- The inner wall of the channel that holds a sponge seal under an oval suction foot. Datum: the centre of the foot plate's underside.
- Outer wall of the channel: a rim whose inner face is 352 × 226 mm, with round ends, 37 mm deep.
- Seal: 20 mm thick, to be held at 18 mm; it hangs to 57 mm.
- A mesh 2.5 mm thick, on which the sack bears, rests on this part's lower edge. The mesh's face must lie at least 8 mm below the rim and 8 mm above the free seal's end.
- Vacuum inside, to 400 mbar, pushes the seal inward against this part.
- The plate is stainless steel and is wiped down; 60 a year.

An 18 mm channel puts the outer face at 316 × 190 mm. The mesh sets the depth: anything from 42.5 to 46.5 mm would do, and 45 mm gives 10.5 mm clear of the rim and 9.5 mm of seal to compress.

The wall has to stand against the vacuum. Taken as a strip fixed only at the plate, it sees 0.04 × 45²/2 = 40.5 N mm per mm. At 1.5 mm thick that is 108 MPa; at 1 mm it would be 243, more than the yield of stainless 304.

It is made from one laser-cut strip about 844 mm long, rolled at both ends of the oval and butt welded. The seam lies in the middle of a straight side, away from the rolled parts. The edges are broken by 0.2 mm, so they don't cut the sponge when it is pushed in.

The part in build123d (millimetres):

```python
"""Seal ring."""

import math
from functools import cache
from build123d import *

def sin(degrees):
    return math.sin(math.radians(degrees))


def cos(degrees):
    return math.cos(math.radians(degrees))


EDGE_BREAK = 0.2  # brushed onto the cut edges of pieces that are too large for the tumbler
FOOT_L = 356
RIM_T = 2
FOOT_W = 230
SEAM = 0.2  # the welded seams of rim and seal ring and the seal's glued butt are drawn this far open
CHANNEL, SEAL_RING_T, SEAL_RING_H = 18, 1.5, 45  # the seal is pushed in between rim and seal ring
FOOT_STRAIGHT = FOOT_L - FOOT_W
SEAL_RING_INSET = RIM_T + CHANNEL


def oval_runs(inset, t, joint=0):
    """A strip laid round the foot, that far in from its edge, from a joint near the middle of one side."""
    turn, half = (180, FOOT_W / 2 - inset - t), (FOOT_STRAIGHT - SEAM) / 2
    return [half - joint, turn, FOOT_STRAIGHT, turn, half + joint]


SEAL_RING_STRIP = ((-SEAM / 2, (FOOT_W - SEAL_RING_T) / 2 - SEAL_RING_INSET), 180, oval_runs(SEAL_RING_INSET, SEAL_RING_T), SEAL_RING_T)


def strip(start, heading, runs, t, plane=Plane.XY):
    """The section of a bent strip from a point on its middle line: straight runs, and bends (angle to the left, inner radius)."""
    at, side = Vector(*start), Vector(-sin(heading), cos(heading))
    with BuildSketch(plane) as sketch:
        with BuildLine():
            Line(at - side * t / 2, at + side * t / 2)
            for run in runs:
                faces = [at - side * t / 2, at + side * t / 2]
                if isinstance(run, tuple):
                    centre = at + side * math.copysign(run[1] + t / 2, run[0])
                    for p in faces:
                        ThreePointArc(*[centre + (p - centre).rotate(Axis.Z, run[0] * share) for share in (0, 0.5, 1)])
                    at, side = centre + (at - centre).rotate(Axis.Z, run[0]), side.rotate(Axis.Z, run[0])
                else:
                    step = side.rotate(Axis.Z, -90) * run
                    for p in faces:
                        Line(p, p + step)
                    at += step
            Line(at - side * t / 2, at + side * t / 2)
        make_face()
    return sketch.sketch


def brushed_plate(sketch, t):
    """With the edges of both faces broken."""
    with BuildPart() as piece:
        extrude(sketch, t, dir=(0, 0, 1))
        chamfer(piece.faces().filter_by(Axis.Z).edges(), EDGE_BREAK)
    return piece.part


@cache
def make_seal_ring():
    """Backs the seal against the vacuum, and carries the edge of the mesh at z = 0; the underside of the foot plate is at z = 45."""
    return brushed_plate(strip(*SEAL_RING_STRIP), SEAL_RING_H)


result = make_seal_ring()
```
